Cooling water leaves the gas block of a wafer-coating head through this part. Origin: the head's centre at bench level, x right, y rearward, z up, in mm.

- It carries 2 L/min at 4 bar and about 70 °C.
- It starts on an upright 316L stub, 6 mm outside and 4.4 mm bore, top face at (26, 98, 104.4). The stub is in a well with side walls at x = ±34 and a front wall up to z = 216.
- It ends at the 6 mm tail of a stainless 316 fitting, which faces rearward at (75, −217, 226).
- A vapour line in a 19 mm soft jacket runs forward at x = 11.5. Its axis is at z = 287 where y = −19, and falls 6° toward the front. The two lines are tied together at about y = −69.
- A purge tube crosses above, its underside at z = 313.6.
- A 9.5 mm upright hose stands at x = 43.75, y = −134, up to z = 303.
- Yearly need: 100.

What shapes this line is the jacketed vapour line that it is tied to. The tube therefore runs forward at x = 26 with the same 6° fall, leaving about 2 mm between tube and jacket. The tie then pulls neither line out of its direction.

It is one piece of 6 × 0.8 mm 316L tube, CNC bent and welded to the stub, which is the same steel, and to the fitting. The 4.4 mm bore continues the stub's. Hoop stress is only 0.4 × 4.4 / 1.6 = 1.1 MPa.

On its way up the tube steps 39 mm forward, then turns forward. Its highest point is at about z = 296, clear of the purge tube's underside at 313.6. It passes the hose with 10 mm to spare and swings out to x = 75 only in front of it.

The five bends share one radius of 12.7 mm, with straight tube between them for the bender's clamp. The last 15 mm is straight for the weld.

The model, in OpenSCAD:

```openscad
// Water return line.

$fn = 96;

LINE_D = 6;  // process gas and water: metric stock for 1/4 inch tube
LINE_WALL = 0.8;
BEND_R = 12.7;
SKIM = 0.5;
BASE_Z = 25;
BASE_T = 8;
BLOCK_H = 60;
BLOCK_Z = BASE_Z + BASE_T - SKIM;
BLOCK_TOP = BLOCK_Z + BLOCK_H;
WATER_X = 26;
WATER_Y = 98;
PORT_T = 5.9;
PORT_STUB = 6;
SHORT_GLAND_L = 19;
LINE_Z = BLOCK_TOP + PORT_T + PORT_STUB;
WATER_END_X = 75;
WATER_END_Y = -236;
WATER_END_Z = 226;
WATER_OUT_Y = -181;
WATER_TURN_Y = -191;
RETURN_Y = 59;
RETURN_Z = 294;
RETURN_FALL = 6;
JOG_Z = [175, 215];

function on_return(y) = [WATER_X, y, RETURN_Z - (RETURN_Y - y) * tan(RETURN_FALL)];

function water_end(side) =
    [for (y = [WATER_TURN_Y, WATER_END_Y + SHORT_GLAND_L]) [side * WATER_END_X, y, WATER_END_Z]];

RETURN_PATH = concat(
    [
        [WATER_X, WATER_Y, LINE_Z],
        [WATER_X, WATER_Y, JOG_Z[0]],
        [WATER_X, RETURN_Y, JOG_Z[1]],
        on_return(RETURN_Y),
        on_return(WATER_OUT_Y)
    ],
    water_end(1)
);

function unit(v) = v / norm(v);

// v turned by angle a about the unit axis k
function turn(v, k, a) = v * cos(a) + cross(k, v) * sin(a) + k * (k * v) * (1 - cos(a));

// Direction of leg i, and the axis and angle of the bend at point i
function leg(path, i) = unit(path[i + 1] - path[i]);
function bend_axis(path, i) = unit(cross(leg(path, i - 1), leg(path, i)));
function bend_angle(path, i) = acos(leg(path, i - 1) * leg(path, i));

// Section's x direction on leg i, carried through the bends without twist;
// the first leg is vertical
function section_x(path, i) =
    i == 0 ? [1, 0, 0]
           : turn(section_x(path, i - 1), bend_axis(path, i), bend_angle(path, i));

// Stations [centre, x direction, tangent] round the bend at point i
function bend(path, i, radius) =
    let (
        u = leg(path, i - 1),
        k = bend_axis(path, i),
        a = bend_angle(path, i),
        x = section_x(path, i - 1),
        inward = cross(k, u),
        centre = path[i] - u * radius * tan(a / 2) + inward * radius,
        steps = ceil($fn * a / 360)
    )
    [for (s = [0 : steps])
        let (t = a * s / steps)
        [centre - turn(inward, k, t) * radius, turn(x, k, t), turn(u, k, t)]];

module bent_tube(path, d, wall, radius) {
    n = $fn;
    last = len(path) - 1;
    stations = [
        [path[0], section_x(path, 0), leg(path, 0)],
        for (i = [1 : last - 1]) each bend(path, i, radius),
        [path[last], section_x(path, last - 1), leg(path, last - 1)]
    ];
    end = len(stations) - 1;

    // Each station has an outer ring of n points, then an inner one
    points = [
        for (s = stations, r = [d / 2, d / 2 - wall], j = [0 : n - 1])
            let (a = 360 * j / n)
            s[0] + r * (cos(a) * s[1] + sin(a) * cross(s[2], s[1]))
    ];
    function outer(i, j) = i * 2 * n + j % n;
    function inner(i, j) = outer(i, j) + n;

    faces = [
        for (i = [0 : end - 1], j = [0 : n - 1]) each [
            [outer(i, j), outer(i + 1, j), outer(i + 1, j + 1), outer(i, j + 1)],
            [inner(i, j), inner(i, j + 1), inner(i + 1, j + 1), inner(i + 1, j)]
        ],
        for (j = [0 : n - 1]) each [
            [outer(0, j), outer(0, j + 1), inner(0, j + 1), inner(0, j)],
            [outer(end, j), inner(end, j), inner(end, j + 1), outer(end, j + 1)]
        ]
    ];

    polyhedron(points = points, faces = faces, convexity = 10);
}

bent_tube(RETURN_PATH, d = LINE_D, wall = LINE_WALL, radius = BEND_R);
```
